- Carries the downward-looking camera in a survey drone's nose and keeps motor vibration from it.
- Datum: lens axis, on the camera's mounting face; distances in mm.
- Camera: up to 350 g, base 74 × 58, four M3 threads at ±31 across and ±23 along. The lens is 50 in diameter and reaches 30 below the base.
- Dampers: four push-in silicone balls at ±51 across and ±29 along. Each has a 6 mm neck, 3 long, that the carrier snaps into. They stand on a tray 15 below the mounting face.
- Load: 3 g in a pull-up or landing.
- Room: 122 across and 78 along.
- Dry, but damp air on cold mornings. Number needed: 60 a year.

Everything this piece touches lies in one plane, so a flat plate does the job. The damper necks are 3 mm long, which sets the thickness. I take 3 mm birch plywood, laser-cut: stiff for its weight, and with no tool to pay for.

The plate is 116 × 72 mm. That leaves 4 mm of wood outside each 6 mm damper hole. The lens passes a 51 mm hole, and the camera is screwed up from below through four 3.4 mm holes.

Each side has a notch 18 mm deep and 40 mm long to save mass, which leaves four corner arms 16 mm wide. At 3 g the camera weighs 10.3 N, or 2.6 N at each damper. The arm's root is 11 mm from the damper and sees 2.6 × 11/24 mm³ = 1.2 MPa, so the notches cost nothing that matters.

The model, in OpenSCAD:

```openscad
// Camera cradle. Floats on four dampers.
//
// The lens axis is x = y = 0. z = 0 is the underside; the camera's mounting face is the top, at z = 3.

$fn = 96;

PLY = 3;
TRAY_HALF = 58;
LENS_D = 50;
CAMERA_SCREWS = [for (x = [31, -31], y = [23, -23]) [x, y]];
DAMPERS = [for (x = [51, -51], y = [29, -29]) [x, y]];
DAMPER_HOLE = 6;
M3_FREE = 3.4;

module rounded_rectangle(size, r) {
    offset(r = r)
        square([size[0] - 2 * r, size[1] - 2 * r], center = true);
}

module windows(places, size) {
    for (p = places)
        translate(p)
            rounded_rectangle(size, 5);
}

module round_holes(places, d) {
    for (p = places)
        translate(p)
            circle(d = d);
}

module outline() {
    difference() {
        rounded_rectangle([2 * TRAY_HALF, 72], 6);
        round_holes([[0, 0]], LENS_D + 1);
        round_holes(DAMPERS, DAMPER_HOLE);
        round_holes(CAMERA_SCREWS, M3_FREE);
        windows([[-TRAY_HALF, 0], [TRAY_HALF, 0]], [36, 40]);
    }
}

linear_extrude(PLY)
    outline();
```
